- Holds a nozzle stem under a round drone arm, at a place along the arm that is set at assembly.
- Datum: the arm's axis; x along the arm toward its tip, y across, z up.
- Arm: carbon tube, 40 mm outside and 36 mm inside. It may not be drilled here, and the part is slid on from the end.
- The stem's flange bolts up from below with four M4 screws at x = ±5.5, y = ±20.
- Hanging load about 0.3 kg, with rotor vibration and the odd knock.
- The arm folds with the part in place.
- Sprayed and hosed down.
- 600 a year.

A tube that can't be drilled has to be gripped all round, so this is a slit collar. For 600 a year it is profiled and bored from a 6061-T6 block, then slit and drilled. Last it is anodised black, since bare aluminium corrodes against wet carbon.

The bore is 40.1 mm, with a 0.5 mm chamfer at x = -10 for sliding on. The part comes from the arm's tip, so this end meets the tube first; a chamfer at x = 10 would go on last and guide nothing. The ring is about 4 mm thick and 20 mm long, which spreads the grip over the thin carbon wall. One M4 screw at y = 31 draws a 2 mm slit shut. It passes the upper 7 mm jaw and threads into the lower one, so no nut is needed.

The underside is flat at z = -25. Directly below the tube only 5 mm of metal is left, but at y = ±20 the tube curves away, and there is room for blind M4 threads 9.5 mm deep.

The part in FreeCAD (millimetres):

```python
"""Stem clamp. A slit collar that carries the nozzle stem of a nose or tail arm inboard of its motor, so that the arm can fold down."""

import math

import FreeCAD as App
import Part
from FreeCAD import Vector


def both(points):
    """The points and their twins across x = 0."""
    return [(side * x, y) for x, y in points for side in (1, -1)]


def four(x, y):
    return both([(x, y), (x, -y)])


CLEAR = {3: 3.4, 4: 4.5, 5: 5.5, 6: 6.6, 8: 8.4}  # clearance holes
PITCH = {3: 0.5, 4: 0.7, 5: 0.8, 6: 1, 8: 1.25}
LEAD_IN = 0.5
RUNNING = 0.1
TUBE_D = 40
SLIT = 2
MOTOR_SCREWS = four(20, 27.5)
FOOT_SCREWS = four(MOTOR_SCREWS[0][0], 5.5)
COLLAR_W, COLLAR_R, COLLAR_BASE, COLLAR_EAR, COLLAR_SCREW = 20, 24, -25, (36, 16), 31  # the stem clamp; its ear's reach and height
X = Vector(1, 0, 0)
Z = Vector(0, 0, 1)


def rod(at, way, d, length):
    return Part.makeCylinder(d / 2, length, at, way)


def block(x0, x1, y0, y1, z0, z1):
    return Part.makeBox(x1 - x0, y1 - y0, z1 - z0, Vector(x0, y0, z0))


def tapped(at, way, m, depth, blind=False):
    """What a tapped hole takes away; threads are plain, at the major diameter."""
    tools = [rod(at, way, m, depth)]
    if blind:
        d = round(m - PITCH[m] + 0.01, 1)
        deep = depth + 3 * PITCH[m]
        tools.append(rod(at, way, d, deep))
        tools.append(Part.makeCone(d / 2, 0, 0.3 * d, at + way * deep, way))
    return tools


def mouth_chamfer(at, way, d):
    return Part.makeCone(d / 2 + LEAD_IN, d / 2 - LEAD_IN, 2 * LEAD_IN, at, way)


def collar_section():
    """Across the arm: a ring with an ear at its side and a flat base."""
    (reach, high), r, inner = COLLAR_EAR, COLLAR_R, 4.5
    x = -COLLAR_W / 2

    # the fillet between the ear's top and the ring
    centre = Vector(x, math.sqrt((r + inner) ** 2 - (high / 2 + inner) ** 2), high / 2 + inner)
    on_ear = Vector(x, centre.y, high / 2)
    on_ring = Vector(x, centre.y * r / (r + inner), centre.z * r / (r + inner))
    middle = centre + ((on_ear + on_ring) * 0.5 - centre).normalize() * inner

    # square corners (y, z, radius)
    corners = [(-r, COLLAR_BASE, 1), (r, COLLAR_BASE, 1), (r, -high / 2, inner), (reach, -high / 2, 1), (reach, high / 2, 1)]
    start = Vector(x, -r, 0)
    points = [start] + [Vector(x, y, z) for y, z, _ in corners] + [on_ear]
    edges, last = [], start
    for i, (_, _, radius) in enumerate(corners, 1):
        p = points[i]
        a = p + (points[i - 1] - p).normalize() * radius
        b = p + (points[i + 1] - p).normalize() * radius
        c = a + b - p
        edges.append(Part.LineSegment(last, a).toShape())
        edges.append(Part.Arc(a, c + (p - c).normalize() * radius, b).toShape())
        last = b
    edges.append(Part.LineSegment(last, on_ear).toShape())
    edges.append(Part.Arc(on_ear, middle, on_ring).toShape())
    edges.append(Part.Arc(on_ring, Vector(x, 0, r), start).toShape())
    return Part.Face(Part.Wire(edges))


def collar_holes():
    top, jaw = COLLAR_EAR[1] / 2, (COLLAR_EAR[1] - SLIT) / 2
    tools = [rod(Vector(0, COLLAR_SCREW, top), -Z, CLEAR[4], jaw)]
    tools += tapped(Vector(0, COLLAR_SCREW, -top), Z, 4, jaw)
    for x, y in FOOT_SCREWS:
        tools += tapped(Vector(y, x, COLLAR_BASE), Z, 4, 9.5, True)
    return tools


part = collar_section().extrude(X * COLLAR_W)
part = part.cut(rod(Vector(-COLLAR_W, 0, 0), X, TUBE_D + RUNNING, 2 * COLLAR_W))
part = part.cut(mouth_chamfer(Vector(-COLLAR_W / 2, 0, 0), X, TUBE_D + RUNNING))
part = part.cut(block(-COLLAR_W, COLLAR_W, 0, TUBE_D, -SLIT / 2, SLIT / 2))
for tool in collar_holes():
    part = part.cut(tool)

result = part.removeSplitter()
Part.show(result)
```
